Hard plastic fingertips drop coins and pens, so the middle and ring fingers of our prosthetic hand each need a soft pulp. The two are alike, which makes 400 a year.

The fingertip has a flat for it. Put the origin at the flat's rear edge, with x along it toward the end of the finger. The flat runs about 16.2 mm to the finger's end, and at x = 0 a square shoulder about 2 mm high stands behind it. At x = 9 there is a pocket in the flat, 2.2 mm along x, 5.2 across and 1.3 deep. The finger is about 18 mm wide at the shoulder and 14.6 near its rounded end, and its skin should carry on over the pulp without a step. In a pinch the pulp is pressed, and may be dragged sideways, with about 12 N. It meets sweat, hand cream and kitchen grease, and is replaced when worn.

The pulp has to give under 12 N, grip, and stand up to grease. That points to nitrile rubber, at 40 Shore A so that it wraps a coin's edge. Its outside is curved in every direction, so it can't be cut from sheet; it is moulded.

The back is flat, which gives the mould a plain parting face and the glue a full bed. The outside carries on the finger's skin: about 2 mm thick at the shoulder, about 4 mm under the fingertip where a pinch lands, then round the end. The rear edge is square and butts against the shoulder, so a drag toward the palm doesn't peel a thin lip.

A key of 2 × 5 mm, 1.2 high, stands on the back and drops into the pocket with 0.1 mm of room all round. It places the pad while the glue sets, but can't hold the drag: 12 N on its 10 mm² would be 1.2 MPa, and rubber this soft, with a shear modulus of about 0.5 MPa, would lean over and slip out of the pocket. The glue holds the drag: on the flat's 200 mm² or so, 12 N is only 0.06 MPa. A worn pad is peeled off and a new one glued in.

The part in CadQuery (millimetres):

```python
"""Long tip pad."""

import math
import cadquery as cq

PROXIMALS = {"index": (37, 17.3, 0.1, 9.8, 8.9), "long": (37, 18.5, 0.8, 10.3, 9), "little": (27, 15.2, 0.2, 9.2, 8.7), "thumb": (27, 20, 0.8, 10.3, 9)}
DISTALS = {"index": (33.6, 17, 15.8, 15, 13.2, 13.2), "long": (41, 19, 17.2, 16.4, 14.6, 14), "little": (31.3, 15, 13.6, 13.6, 10.6, 10.6), "thumb": (34, 20.5, 18.7, 16.4, 16.1, 14)}
FINGER_FULL = 2.4
JOINT_GAP = 0.4
SWELLS, WAIST_AT, SWELL_AT, SWELL_W = {"index": 0.01, "long": 0.06}, 0.2, 0.47, 0.13  # a waist ahead of the middle joint, then the last knuckle: shares of a tip's girth and length
BENDS, CURLS = {"index": 28, "long": 24, "little": 22, "thumb": 8}, {"index": -14}  # each tip bends toward the palm, and that of the index toward the middle finger too
BEND_X, TIP_MIDDLE, TIP_ROUND, TIP_WAIST = 10, 0.6, 8, 14
LIGAMENT_T = 1
PARTING = LIGAMENT_T  # the fingertip is a lower piece and a cover; the joint face between them lies this far above the hinge line, and bends with the tip
CLAMP_S = 3.8
TIP_PADS = {"index": (5.4, 15), "long": (6.2, 17), "little": (5.4, 15), "thumb": (6.6, 18)}  # how far its rear edge lies under the joint face, and its slope
TIP_PAD_BACK, TIP_PAD_KEY = 15, (9, 2, 5, 1.2)  # the key's place, length, width, height
sin, cos, tan = (lambda angle, f=f: f(math.radians(angle)) for f in (math.sin, math.cos, math.tan))
TIPS = {kind: cq.Location((BEND_X, 0, PARTING), (0, bend, 0)) for kind, bend in BENDS.items()}


def steps(a, b, count):
    return [a + (b - a) * k / count for k in range(count + 1)]


def row_at(rows, x):
    """The sizes at x, on curves that pass through the rows and never overshoot them."""
    k = min(max(sum(r[0] <= x for r in rows) - 1, 0), len(rows) - 2)
    rate = lambda i, c: (rows[i + 1][c] - rows[i][c]) / (rows[i + 1][0] - rows[i][0])

    def slope(i, c):
        p, q = rate(max(i - 1, 0), c), rate(min(i, len(rows) - 2), c)
        return 2 * p * q / (p + q) if p * q > 0 else 0

    h = rows[k + 1][0] - rows[k][0]
    t = (x - rows[k][0]) / h
    return [(1 + 2 * t) * (1 - t) ** 2 * rows[k][c] + t * (1 - t) ** 2 * h * slope(k, c) + t * t * (3 - 2 * t) * rows[k + 1][c] + t * t * (t - 1) * h * slope(k + 1, c) for c in range(1, len(rows[0]))]


def oval(angle, a, b, full):
    """Radius of an oval with the half axes a and b; full is 2 for an ellipse, 6 for nearly a box."""
    return (abs(cos(angle) / a) ** full + abs(sin(angle) / b) ** full) ** (-1 / full)


def skin(point, stations, count, start):
    """A loft through closed sections across X."""
    sections = []
    for x in stations:
        ring = [point(x, angle) for angle in steps(start, start + 360, count)[:-1]]
        edge = cq.Edge.makeSpline(ring, periodic=True, parameters=list(range(count + 1)))
        sections.append(cq.Wire.assembleEdges([edge]))
    return cq.Solid.makeLoft(sections)


def finger_point(rows, x, angle, size=1.0):
    half, z0, z1 = row_at(rows, x)
    r = size * oval(angle, 1, 1, FINGER_FULL)
    return cq.Vector(x, r * cos(angle) * half, (z0 + z1) / 2 + r * sin(angle) * (z1 - z0) / 2)


def distal_skin(kind):
    length, width, waist_w, waist_h, end_w, end_h = DISTALS[kind]
    middle = lambda x: TIP_MIDDLE - (x - BEND_X) * tan(BENDS[kind])
    waist, top = length - TIP_WAIST, PROXIMALS[kind][4]
    rows = [(0, width / 2, 0.6 - top, top + 0.4), (8, width / 2 - 0.1, 0.4 - top, top - 0.2), *[(x, w / 2, middle(x) - h / 2, middle(x) + h / 2) for x, w, h in ((waist, waist_w, waist_h), (length, end_w, end_h))]]
    closing = lambda x: math.sqrt(1 - (max(x - length + TIP_ROUND, 0) / TIP_ROUND) ** 2)
    bell = lambda x, share: math.exp(-(((x / length - share) / SWELL_W) ** 2))
    swell = lambda x: 1 + SWELLS.get(kind, 0) * (bell(x, SWELL_AT) - bell(x, WAIST_AT))
    curl = [(0, 0), (BEND_X, 0), *[(tip_end(kind) * cq.Location((-back, 0, 0))).toTuple()[0][:2] for back in (TIP_WAIST, 0)]]
    stations = steps(JOINT_GAP, length - TIP_ROUND, 9) + [length - TIP_ROUND * (1 - sin(a)) for a in steps(0, 84, 5)[1:]]
    return skin(lambda x, a: finger_point(rows, x, a, swell(x) * closing(x)) + cq.Vector(0, row_at(curl, x)[0], 0), stations, 16, -90)


def tip_length(kind):
    return (DISTALS[kind][0] - BEND_X) / cos(BENDS[kind])


def tip_end(kind):
    """The end of a digit, on its bent joint face."""
    return TIPS[kind] * cq.Location((CLAMP_S, 0, 0), (0, 0, CURLS.get(kind, 0))) * cq.Location((tip_length(kind) - CLAMP_S, 0, 0))


def tip_pad_place(kind):
    """The pad's flat back, from its rear edge; it rises to the end of the digit."""
    drop, slope = TIP_PADS[kind]
    return tip_end(kind) * cq.Location((-TIP_PAD_BACK, 0, -drop), (0, -slope, 0))


def tip_pad_key():
    x, length, width, height = TIP_PAD_KEY
    return cq.Workplane("XY", origin=(x, 0, -0.5)).box(length, width, height + 0.5, centered=(True, True, False))


kind = "long"

room = cq.Workplane("XY", origin=(0, 0, -15)).box(25, 30, 15, centered=(False, True, False))
pulp = (
    cq.Workplane(obj=distal_skin(kind).moved(tip_pad_place(kind).inverse))
    .intersect(room)
    .union(tip_pad_key())
)

result = pulp
```
